- Rear half of the first link of a robotic middle finger; it forms the moving side of the knuckle.
- Datum: the knuckle's pin; x along the finger, z to the palm side.
- Palm's tongue: 8.4 mm wide, 7.2 mm radius, on a face 9 mm behind the pin.
- Pin: 3 mm, 20 mm long, grooved at one end, which swells it there to 3.1 mm; tight in this piece.
- Front half: glued on at x = 15.5, where the link is 19 mm wide and 17 mm high. A loose key, 8 by 2.6 by 4 mm, locates the two.
- A cover is glued to the back, 7.8 mm behind the pin.
- Two 0.8 mm lines pass through, 6 mm to the palm side of the pin and 6 mm behind it. The front one pulls with up to 108 N.
- Swing: 90° toward the palm.
- Number a year: 20.

The tongue fixes the fork: a 9 mm gap gives it 0.3 mm a side, and the floor lies 7.7 mm from the pin, 0.5 mm clear of its round end. That leaves lugs about 4 mm thick. At 108 N each carries 54 N, or 54 / (3 × 4) = 4.5 N/mm² on the pin.

The lugs are round on the palm side, at 5.5 mm radius, so they swing past the palm's face.

PLA is stiff and cheap, and enough for these loads. The piece is printed standing on its glued face with the lugs up, without support. The line presses the link back onto its pin, which squeezes the layers between hole and body. Both lugs are drilled in line to 3 mm; the pin's grooved end, 0.1 mm larger, bites into one of them and holds it tight.

Two passages, 3.2 mm wide, take the lines above and below the key's pocket. The back is flat for the cover, and the palm side has a flat pad.

CAD program (FreeCAD, mm):

```python
"""Middle first rear."""

import math
import FreeCAD as App
import Part
from FreeCAD import Vector

FAR = 400  # past every piece
PLAY = 0.3  # a side, between prints that move
GLUE_GAP = 0.15  # a side, round a glued spigot
FORK_HOLE = 3
LINE_D = 0.8  # 200 lb braid

LENGTH = 37  # of the first link, pin to pin
WIDTH = 19  # at the thickest place of the first link
LUG_R, KNUCKLE_R = round(0.29 * WIDTH, 1), round(0.38 * WIDTH, 1)  # of the fork lugs; of the knuckle's tongue
TONGUE_W = round(0.44 * WIDTH, 1)  # knuckle
FIRST_GIRTH = (0.86, 0.93, 1, 0.92, 0.81)  # along the first link
FIRST_BACK = 0.41
PAD = 0.445  # flat on the palm side of the first link, at its seam
FIRST_SEAM = 0.42
OVAL, OVAL_FULLNESS = 0.96, 2.3  # height to width of a link
SLOT_W, PASSAGE_IN = 3.2, 2.4  # tendon slot; inner side of the two passages
KNUCKLE_ARM, CLOSING_ARM = 6, 0.21  # from pin to line: at a knuckle, at most; of the closing line at the small joints, as a share of the width
HEADROOM = {1: LINE_D / 2, -1: 0.7}  # from the closing and the opening line to the outer side of its passage
KEY_W, KEY_H, KEY_L = 8, 2.6, 4  # glued key between the halves of a link


def slab(corners, start, end):
    """Extrudes a polygon of (x, z) corners along y."""
    points = [Vector(x, start, z) for x, z in corners]
    return Part.Face(Part.makePolygon(points + points[:1])).extrude(Vector(0, end - start, 0))


def block(xs, ys, zs):
    return Part.makeBox(xs[1] - xs[0], ys[1] - ys[0], zs[1] - zs[0], Vector(xs[0], ys[0], zs[0]))


def oval(x, half_w, half_h, fullness):
    """A section across x: an ellipse at fullness 2, squarer above."""
    def full(v):
        return math.copysign(abs(v) ** (2 / fullness), v)

    # starts on the back, where the flat takes the loft's seam away
    turns = [math.radians(279 + 18 * k) for k in range(20)]
    points = [Vector(x, half_w * full(math.cos(t)), half_h * full(math.sin(t))) for t in turns]
    curve = Part.BSplineCurve()
    curve.interpolate(Points=points, PeriodicFlag=True, Parameters=[float(k) for k in range(21)])
    return Part.Wire([curve.toShape()])


def line_z(k, row):
    """Where a line passes the k-th pin. row: 1 closing line, -1 opening line. The closing line cuts the corner of a bent joint, and the
    opening line goes round it; so at the small joints the opening line lies further out, and both need nearly the same travel."""
    if k == 0:
        return row * min(KNUCKLE_R - 1.2, KNUCKLE_ARM)
    return round(CLOSING_ARM * WIDTH, 1) if row > 0 else 0.6 - LUG_R


def passage_z(k, row):
    """The outer side of a line's passage beside the k-th pin."""
    return line_z(k, row) + row * HEADROOM[row]


def fork(link, r, gap, floor, lean):
    """Cuts a fork at the origin: lugs round on the palm side, and square on the back as a stop."""
    y = -3 * r
    corners = ((-r, 0), (-r, -3 * r), (-3 * r, -3 * r), (-3 * r, 2 * r), (3 + 2 * r, 2 * r), (3, r), (0, r))
    outline = Part.makePolygon([Vector(x, y, z) for x, z in corners])
    c = r * math.sqrt(0.5)
    lug = Part.Arc(Vector(0, y, r), Vector(-c, y, c), Vector(-r, y, 0)).toShape()
    beyond = Part.Face(Part.Wire(outline.Edges + [lug])).extrude(Vector(0, 6 * r, 0))
    link = link.cut(beyond)
    link = link.cut(slab(((floor, -3 * r), (-2 * r, -3 * r), (-2 * r, 2 * r), (floor + lean, 2 * r), (floor, 0)), -gap / 2, gap / 2))
    return link.cut(Part.makeCylinder(FORK_HOLE / 2, 6 * r, Vector(0, y, 0), Vector(0, 1, 0)))


def passages(link, start, end):
    """One for the closing line on the palm side, one for the opening line on the back. Each end is an x, and the number of the joint there."""
    for row in (1, -1):
        outer = [(x, passage_z(k, row)) for x, k in (start, end)]
        link = link.cut(slab((*outer, (end[0], row * PASSAGE_IN), (start[0], row * PASSAGE_IN)), -SLOT_W / 2, SLOT_W / 2))
    return link


def key_pocket(x):
    """Takes half of a key, on whichever side of the glued face at x the piece lies."""
    w, h, deep = KEY_W / 2 + GLUE_GAP, KEY_H / 2 + GLUE_GAP, KEY_L / 2 + GLUE_GAP
    return block((x - deep, x + deep), (-w, w), (-h, h))


# from the link's pin to its glued face
seam = round(FIRST_SEAM * LENGTH, 1)

# origin on the knuckle's pin
xs = (-LUG_R - 1, 0.12 * LENGTH, FIRST_SEAM * LENGTH, 0.8 * LENGTH, LENGTH + LUG_R + 1)
sections = [oval(x, share * WIDTH / 2, share * WIDTH / 2 * OVAL, OVAL_FULLNESS) for x, share in zip(xs, FIRST_GIRTH)]
half = Part.makeLoft(sections, True, False, False, 8)

# The two halves of a link are printed upright on their flat faces, and glued there on a key.
half = half.cut(block((seam, FAR), (-FAR, FAR), (-FAR, FAR)))

half = fork(half, LUG_R, TONGUE_W + 2 * PLAY, KNUCKLE_R + 0.5, 0.25 * LUG_R)

# flats on the back and on the palm side
half = half.cut(block((-FAR, FAR), (-WIDTH, WIDTH), (-WIDTH, -FIRST_BACK * WIDTH)))
high = PAD * WIDTH
half = half.cut(slab(((0, WIDTH), (0, high), (seam - 2, high), (seam - 1, WIDTH / 2), (seam - 1, WIDTH)), -WIDTH, WIDTH))

half = passages(half, (KNUCKLE_R, 0), (LENGTH - LUG_R, 1))
half = half.cut(key_pocket(seam))

result = half
Part.show(result)
```
